On each side of our attic ladder a sprung arm swings on a pin. This part fixes the right-hand pin to the frame and stops the arm when the hatch is fully open. 1,000 a year.

Datum: the pin's centre, 41 above the underside of an 82 high, 18 thick pine board. The pin has a 12 mm end to be fixed in our part, and loads it with about 1,050 N, or 2,200 N if the climber's weight comes on one side only. The hatch closes against the board's underside, so stay above that.

The arm is 25 wide and 5 thick, and runs from 14 to 19 off the board. Fully open, it hangs 17.8 degrees from plumb, leaning toward the hinged end, and must go no further. It then presses on its stop with 55 Nm about the pin, or 106 Nm if the climber's weight comes on one side only. The board's outer face is almost against a joist, with 6 mm free.

Pin and stop belong on one piece, so that the open angle does not depend on how two parts are fitted. It is 3 mm S355, laser cut, with one fold. The pin goes in a 12.4 hole and is welded from behind before zinc plating.

Four M6 bolts, 50 by 42 apart around the pin, hold the plate to the pine. The plate is 62 high, within the 82 board.

The stop is a lug folded out at the lower edge, 1 mm above the board's underside. There it meets the arm's edge about 46 from the pin, so 55 Nm makes 1,200 N, and the one-sided 106 Nm makes 2,300 N. The arm pushes almost edgeways on the lug, which is 30 long that way and therefore stiff. It stands 22 out, 3 past the arm.

The fold has a 6 mm inside radius against cracking, with a round relief at its root. The lower bolts keep clear of it.

CAD program (FreeCAD, mm):

```python
"""Right pivot plate.

The origin is on the board's inner face, level with its underside and 41 below the pin's centre.
-x points to the hinged end, y up and z off the board.
"""

from math import acos, atan2, cos, degrees, sqrt, tan
import FreeCAD as App
import Part
from FreeCAD import Vector

SLOPE = 65
BOARD = 20
THIN_BOARD = 18
SHEET = 3
BEND_R = 2 * SHEET                                   # inside the folds of brackets and lugs: S355 may crack in a tighter one
HOLE_M6 = 6.6
FRAME_W = 560
FRAME_H = 82
INSIDE = FRAME_W / 2 - THIN_BOARD
KNUCKLE_R = 3
STILE_START = 5
RUNNING = 0.4
CORNER_R = 6
ARM_W = 25
PIVOT_X, PIVOT_Z, CRANK_Y = 640, FRAME_H / 2, 243
LONG_ARM = 406
LINK_L = 323
LINK_X = 713
LINK_Z = 24
JOURNAL = 12
PIVOT_BOLTS = [(PIVOT_X + dx, PIVOT_Z + dz) for dx in (-25, 25) for dz in (-21, 21)]       # the lower row keeps clear of the lug's fold
PIVOT_PLATE_END, PIVOT_PLATE_H = 37, 62
LUG_W, LUG_Z, LUG_H = 30, 1, INSIDE - CRANK_Y + 3    # the crank's stop
LUG_ROOT, LUG_RELIEF = LUG_Z + SHEET + BEND_R, 6     # its fold begins at the plate's edge, beside a round relief


def swing(x, z, angle):
    """A place in the side view, turned downward by the angle."""
    return App.Placement(Vector(x, 0, z), App.Rotation(Vector(0, 1, 0), angle))


def aim(start, end):
    return swing(start.x, start.z, degrees(atan2(start.z - end.z, end.x - start.x)))


HATCH = swing(BOARD + KNUCKLE_R, KNUCKLE_R, SLOPE) * swing(0, -KNUCKLE_R, 0)
TOP = HATCH * swing(STILE_START, BOARD, 0)
PIVOT = Vector(PIVOT_X, 0, PIVOT_Z)
LINK_BOLT = TOP.multVec(Vector(LINK_X, 0, LINK_Z))
SPAN = (LINK_BOLT - PIVOT).Length
CRANK = aim(PIVOT, LINK_BOLT) * swing(0, 0, -degrees(acos((LONG_ARM**2 + SPAN**2 - LINK_L**2) / (2 * LONG_ARM * SPAN))))
ELBOW = CRANK.multVec(Vector(LONG_ARM, 0, 0))
LEAN = atan2(PIVOT.x - ELBOW.x, PIVOT.z - ELBOW.z)
LUG_X = -(PIVOT_Z - LUG_Z) * tan(LEAN) - ARM_W / 2 / cos(LEAN)

plate = Part.makeBox(
    PIVOT_PLATE_END - LUG_X + LUG_W,
    PIVOT_PLATE_H,
    SHEET,
    Vector(LUG_X - LUG_W, PIVOT_Z - PIVOT_PLATE_H / 2, 0),
)
corners = [
    e for e in plate.Edges
    if e.BoundBox.ZLength > SHEET / 2 and (e.CenterOfMass.x > 0 or e.CenterOfMass.y > PIVOT_Z)
]
plate = plate.makeFillet(CORNER_R, corners)

holes = [Part.makeCylinder((JOURNAL + RUNNING) / 2, SHEET, Vector(0, PIVOT_Z, 0))]
holes += [Part.makeCylinder(HOLE_M6 / 2, SHEET, Vector(x - PIVOT_X, z, 0)) for x, z in PIVOT_BOLTS]
holes.append(Part.makeCylinder(LUG_RELIEF / 2, SHEET, Vector(LUG_X + LUG_RELIEF / 2, LUG_ROOT, 0)))
for hole in holes:
    plate = plate.cut(hole)


def lug_point(y, z):
    return Vector(LUG_X, y, z)


def fold(start, end, radius):
    """An arc of the lug's fold, from start to end."""
    reach = radius * sqrt(0.5)
    middle = lug_point(LUG_ROOT - reach, SHEET + BEND_R - reach)
    return Part.Arc(start, middle, end).toShape()


outer_root = lug_point(LUG_ROOT, 0)
outer_bend = lug_point(LUG_Z, SHEET + BEND_R)
inner_bend = lug_point(LUG_Z + SHEET, SHEET + BEND_R)
inner_root = lug_point(LUG_ROOT, SHEET)

profile = Part.Wire([
    Part.makeLine(lug_point(LUG_ROOT + SHEET, 0), outer_root),
    fold(outer_root, outer_bend, BEND_R + SHEET),
    *Part.makePolygon([
        outer_bend,
        lug_point(LUG_Z, LUG_H),
        lug_point(LUG_Z + SHEET, LUG_H),
        inner_bend,
    ]).Edges,
    fold(inner_bend, inner_root, BEND_R),
    *Part.makePolygon([
        inner_root,
        lug_point(LUG_ROOT + SHEET, SHEET),
        lug_point(LUG_ROOT + SHEET, 0),
    ]).Edges,
])
lug = Part.Face(profile).extrude(Vector(-LUG_W, 0, 0))

result = plate.fuse(lug).removeSplitter()
Part.show(result)
```
